Job: one of the two lengthwise beams under a cart's load deck, which carries 100 kg.

Lengths are from the beam's middle, forward negative. Two posts support it from below at -300 and 270, and a steel bush with a 17.4 mm body passes upright through the beam at each. The deck's skirt has inner faces at ±347.8 and reaches 8.2 mm above the beam's underside, and the ends are welded to it up to there. Five 20 mm high cross ties meet one side at 0, ±123 and ±246. Three ribs, at 0 and ±265, and a plate near each end are welded to the other side. A 1.2 mm steel lid is stitch-welded along the top, and the space under the lid is 20 mm.

A dense box set to one side puts 730 N on the beam, spread over 300 mm near the middle. The deck is painted in an oven after welding, and all neighbours are mild steel. We build 600 of these yearly.

With 20 mm of height and ties of the same height, 20 mm square tube is the natural beam. I take S235 with a 1.2 mm wall, sawn to 695.6 mm so that it meets the skirt at both ends.

Between posts 570 mm apart, the load gives 730/4 x (570 - 150) = 77 N m. The tube alone then sees about 180 MPa at its weakest section, against a yield of 235 MPa. That is enough at rest. The lid welded on top shares the load, but bumps are still to be tested. A thicker wall would add mass to every deck.

The bush holes are 17.5 mm, which just fits the 17.6 mm inside width. The drill removes top and bottom but leaves the side walls whole. The skirt covers only the lowest 8.2 mm of each end, so the ends stay open above it. The bushes, though, all but close the length between them, and a 5 mm vent in the lower wall lets hot gas out of it. It sits at mid-length, and the stress above allows for it.

The model, in build123d:

```python
"""Deck rail."""

from build123d import *

UP = (Align.CENTER, Align.CENTER, Align.MIN)
AXLE_Y = 270  # behind the middle of any crate on the deck
POST_YS = (-300, AXLE_Y)
VENT = 5
DECK_L = 700
SKIN, SKIRT_IN = 1.2, 1  # the deck's gauge, and the skirt's set-back under the lid
SKIRT_Y = DECK_L / 2 - SKIRT_IN
BAR = 20
BAR_WALL = 1.2
BAR_R = 2
DECK_BUSH_D = 17.5
RAIL_L = 2 * (SKIRT_Y - SKIN)


def box_tube(width, height, wall, radius, length):
    """Rectangular tube along x, lying on z = 0."""
    with BuildPart() as tube:
        with BuildSketch(Plane.YZ):
            with Locations((0, height / 2)):
                RectangleRounded(width, height, radius)
                RectangleRounded(width - 2 * wall, height - 2 * wall, radius - wall, mode=Mode.SUBTRACT)
        extrude(amount=length / 2, both=True)
    return tube.part


with BuildPart() as rail:
    add(box_tube(BAR, BAR, BAR_WALL, BAR_R, RAIL_L))
    with Locations(*[(y, 0, BAR) for y in POST_YS]):
        Hole(DECK_BUSH_D / 2)
    Cylinder(VENT / 2, BAR / 2, align=UP, mode=Mode.SUBTRACT)

result = rail.part
```
